Hub of a driven wheel on a toy robot, two per robot, 200,000 a year.
- Datum: the wheel's outer face is z 0; the robot lies toward −z.
- Axle: hardened steel, with a seat 2.7 mm across from z −12.4 to its end at z −2.5, knurled to 2.85 mm. A bearing ends at z −12.8 and must not be touched. From this place the axle, and the wheel with it, can shift 0.3 mm inward or outward.
- Tyre: soft, 59.7 mm bore, from z −1.8 to −8, with a bead behind that and a side flange, 1.8 mm thick, reaching in to 42 mm diameter. Six keys in its bore, 2.9 mm wide, stand 0.4 mm high.
- Loads: up to 0.1 N m of torque; up to 150 N at the tyre's middle, z −4.5, when a hand leans on the robot; falls of 850 mm.
- It must run true without adjustment and must not work loose.

Torque and side load both end in a 2.7 mm axle, so the bore decides this part. It is 9.9 mm long, 0.04 mm tighter than the seat, and blind: the axle bottoms in it, which sets the wheel's position without a gauge. The knurl's crests bite into the ABS. At 0.1 N m they pass 74 N over 84 mm², or 0.9 MPa. The tyre's middle lies within the bore's length, so a leaning hand doesn't lever the hub off.

The boss is 6.4 mm across at its end and stops 0.4 mm short of the bearing; with the axle pushed fully inward, 0.1 mm of that is left, so the boss mustn't grow longer nor the bore deeper. From there a 2 mm web and six ribs, about 1 mm thick, lead out to the rim; a solid disc would sink and warp.

The rim is 60 mm across, so the tyre sits stretched. Six keyways, 3 mm wide and 0.6 mm deep, take its keys. A raised 42 mm face ends flush with its flange. The mould parts and is gated at the rim's inner edge, which the tyre hides.

The part in FreeCAD (millimetres):

```python
"""Wheel hub. z = 0 is the outer face."""

import math
import FreeCAD as App
import Part
from FreeCAD import Vector

WALL = 2
RIB_DRAFT = 0.6
WHEEL_R = 32.5
WHEEL_Y = 64
WHEEL_W = 9
TYRE_T = 2.5
TYRE_SIDE = 1.8
HUB_FACE_R = 21
TYRE_KEYS = 6
DRIVE_Y = 32
AXLE_SEAT_D = 2.7
AXLE_L = 29.5
AXLE_STEP = 19.6
WHEEL_GRIP = 0.04


def slope(angle):
    return math.tan(math.radians(angle))


def rib(x0, x1, y0, y1, root, tip, angle=RIB_DRAFT):
    """A drafted block with these sizes at its tip, which is below its root."""
    grow = (root - tip) * slope(angle)
    block = Part.makeWedge(x0 - grow, -root, y0 - grow, y0, x0,
                           x1 + grow, -tip, y1 + grow, y1, x1)
    return block.rotated(Vector(0, 0, 0), Vector(1, 0, 0), -90)


def post(d, root, tip, angle=RIB_DRAFT):
    """A drafted round post, or the pin that cores a hole, of diameter d at its tip."""
    height, base, way = abs(tip - root), Vector(0, 0, root), Vector(0, 0, tip - root)
    if angle:
        return Part.makeCone(d / 2 + height * slope(angle), d / 2, height, base, way)
    return Part.makeCylinder(d / 2, height, base, way)


def lead_in(d, mouth, way, size=0.3):
    """The chamfer at the mouth of a hole that runs from height mouth along way (1 or -1)."""
    return post(d, mouth, mouth + way * size, 45)


def polar(shape, count, start=0):
    """Copies of the shape, evenly spaced around the z axis."""
    return [shape.rotated(Vector(0, 0, 0), Vector(0, 0, 1), start + i * 360 / count) for i in range(count)]


rim, back, web, foot = WHEEL_R - TYRE_T, 1 - WHEEL_W, WALL, AXLE_STEP + DRIVE_Y - WHEEL_Y

hub = post(2 * rim, back, -TYRE_SIDE).fuse(post(2 * HUB_FACE_R, -TYRE_SIDE, 0, 0))
hub = hub.cut(post(2 * (rim - web), back, -TYRE_SIDE - web))
hub = hub.cut(post(2 * (HUB_FACE_R - web), -TYRE_SIDE - web, -web, 0))
hub = hub.multiFuse(polar(rib(2, rim - 1, -0.5, 0.5, -web + 0.1, back + 0.8), 6)).removeSplitter()

# keyways for the tyre
for key in polar(rib(rim - 0.6, rim + 1, -1.5, 1.5, -TYRE_SIDE, back), TYRE_KEYS, 180 / TYRE_KEYS):
    hub = hub.cut(key)

hub = hub.fuse(post(6.4, -web + 0.1, foot)).removeSplitter()
# the crests of the axle's knurl, rolled up to 2.85, key into the bore, and its end bottoms there
hub = hub.cut(post(AXLE_SEAT_D - WHEEL_GRIP, foot, foot + AXLE_L - AXLE_STEP, 0))
hub = hub.cut(lead_in(AXLE_SEAT_D - WHEEL_GRIP, foot, 1))

result = hub.removeSplitter()
Part.show(result)
```
